- Ties the left and right legs of a drone's landing frame, once at the front and once at the rear. Both places take the same part.
- Legs: 25 mm aluminium tubes. At the bar's height their axes are 211.2 mm either side of the middle, and they lean inward by 4.5° going up. They also slope fore and aft, by 12° at the front and 18° at the rear.
- Front bar: a welded shelf on top, 10 mm above the bar's axis, holds the root of a long lance. It pulls up or pushes down with up to 200 N, 26 mm ahead of the axis, at mid-span.
- Rear bar: a 0.42 kg radar hangs from two split clamps of 20 mm bore, 56 mm either side of the middle.
- Outdoors, wet.
- Quantity: 120 a year.

The radar's clamps ask for a round bar of 20 mm, and the shelf's height agrees with it. What remains open is the wall and the ends.

The lance is the worse load: 200 × 422 / 4 = 21 N m in bending, and 200 × 26 = 5.2 N m in twist, half to each leg. A 1.5 mm wall gives a modulus of 375 mm³, so 56 MPa in bending, about 70 MPa at the vent hole, and 3.5 MPa in shear. That is moderate even beside a weld, and a solid bar would weigh more than three times as much.

I saw the bar from 6061 tube, which welds to the legs. Each end is notched to the leg's 25 mm circle at the 4.5° lean, so the weld has no wide gap to fill. Turned about its own axis, the round bar suits both slopes.

Closed at both ends, the tube would trap hot gas, so there is a 4 mm vent in the middle of the underside. It also drains the bar in service.

The model, in build123d:

```python
"""Crossbar."""

import math
from functools import cache
from build123d import *

CUT = Mode.SUBTRACT
SIDES = (-1, 1)
X, Y, Z = Vector(1, 0, 0), Vector(0, 1, 0), Vector(0, 0, 1)
SKID_D = 25
SKID_Y = 230
SPLAY = 4.5
BAR_D = 20
BAR_WALL = 1.5
CROSSBAR_Z = 251


def sin(degrees):
    return math.sin(math.radians(degrees))


def cos(degrees):
    return math.cos(math.radians(degrees))


def spot(point, axis=Z, across=None):
    """A place at a point, with its Z along an axis."""
    return Plane(Vector(point), x_dir=across, z_dir=axis).location


CROSSBAR_H = (CROSSBAR_Z - SKID_D / 2) / cos(SPLAY)
CROSSBAR_HALF = SKID_Y - CROSSBAR_H * sin(SPLAY)


def rod(d, start, axis, length, mode=Mode.ADD):
    with Locations(spot(start, axis)):
        Cylinder(d / 2, length, align=(Align.CENTER, Align.CENTER, Align.MIN), mode=mode)


def hole(d, start, axis, depth, lead_in=0):
    rod(d, start, axis, depth, CUT)
    if lead_in:
        with Locations(spot(start, axis)):
            Cone(d / 2 + lead_in, d / 2, lead_in, align=(Align.CENTER, Align.CENTER, Align.MIN), mode=CUT)


COPE = 8.5  # a coped tube ends this far from the axis of the tube that it is welded to


def coped_tube(ends):
    """A tube along X between two skid tubes; for each end, where that tube crosses and which way it runs."""
    (start, _), (end, _) = ends
    rod(BAR_D, (start, 0, 0), X, end - start)
    hole(BAR_D - 2 * BAR_WALL, (start, 0, 0), X, end - start)
    for x, along in ends:
        with Locations(spot((x, 0, 0), along, Y)):
            Cylinder(SKID_D / 2, 60, mode=CUT)
            Box(40, 2 * COPE, 60, mode=CUT)


CROSSBAR_ENDS = [(end * CROSSBAR_HALF, Vector(-end * sin(SPLAY), 0, cos(SPLAY))) for end in SIDES]


@cache
def make_crossbar():
    with BuildPart() as bar:
        coped_tube(CROSSBAR_ENDS)
        hole(4, (0, 0, -BAR_D / 2), Z, 4)  # vent and drain
    return bar.part


result = make_crossbar()
```
